Design half of a fixed blade ring for a turbomolecular pump. The rotor is one piece, so the ring goes in sideways as two equal halves; 800 halves a year serve 400 pumps. Heights are from the seat.

- Rotor hub: 100 mm across at this row.
- Rotor blades, 190 mm across: 22 at 30° end 1 mm below the seat; 16 at 35° begin 10 mm above it. They turn clockwise seen from above at 36,000 rpm, top edge leading.
- Seat: ring with a 192 mm bore, 196.92 mm outside.
- Spacer above: 192 mm bore, standing 9 mm above the seat; its skirt, 197 mm inside, surrounds the halves. A spring clamps the stack with 620 N.
- The row must pass gas freely downward and hinder its return.
- High vacuum, some corrosive gas.

This row gets twisted blades, which a straight bend in sheet cannot form, inside a rim that carries the stack. I mill each half from 6061-T6 plate, from both faces.

Each half has 11 blades, sloping against the rotor's. Every blade covers 10.4° of the circle while it rises 7.4 mm, so it is twisted: about 37° at the inner rim and 24° at the outer. Seen from above, 6° stays open between neighbours. A cutter can enter there from either face.

The outer rim is 9 mm high, to fill the space between seat and spacer, and 196.7 mm across, so the skirt centres it with 0.15 mm of play. A 2.5 mm inner rim ties the blade roots together and clears the hub by 1 mm. The same 1 mm remains to the rotor blades above and below.

The halves part in the middle of an opening, so no blade is cut. Their ends leave 0.3 mm between them.

The part in CadQuery (millimetres):

```python
"""Middle stator."""

import cadquery as cq

BLADE_GAP = 1
MIDDLE_ROW = (9, 50, 22, 6)
RIM_D, INNER_RIM, SPLIT = 196.7, 2.5, 0.3
VANE_TIP, VANE_T = 93.5, 1.6  # blades of the milled rows


def blade_span(row):
    """A milled stator blade's root radius, its angle round the axis, and its rise."""
    height, hub, count, slot = row
    return hub + BLADE_GAP + INNER_RIM, 360 / count - slot, height - VANE_T


row = MIDDLE_ROW

height, hub, count, slot = row
root, span, rise = blade_span(row)

helix = cq.Wire.makeHelix(rise * 360 / span, rise, root, center=cq.Vector(0, 0, VANE_T / 2))
vane = (
    cq.Workplane("XZ", origin=(root - 1, 0, 0))
    .rect(VANE_TIP - root + 2, VANE_T, centered=False)
    .sweep(cq.Workplane(obj=helix), isFrenet=True)
)

outer_rim = cq.Workplane().circle(RIM_D / 2).circle(VANE_TIP).extrude(height)
inner_rim = cq.Workplane().circle(root).circle(hub + BLADE_GAP).extrude(height)
half_space = cq.Workplane(origin=(0, SPLIT / 2, 0)).box(
    2 * RIM_D, RIM_D, height, centered=(True, False, False)
)
half = outer_rim.union(inner_rim).intersect(half_space)

vanes = count // 2
for i in range(vanes):
    half = half.union(vane.rotate((0, 0, 0), (0, 0, 1), slot / 2 + i * 180 / vanes))

result = half
```
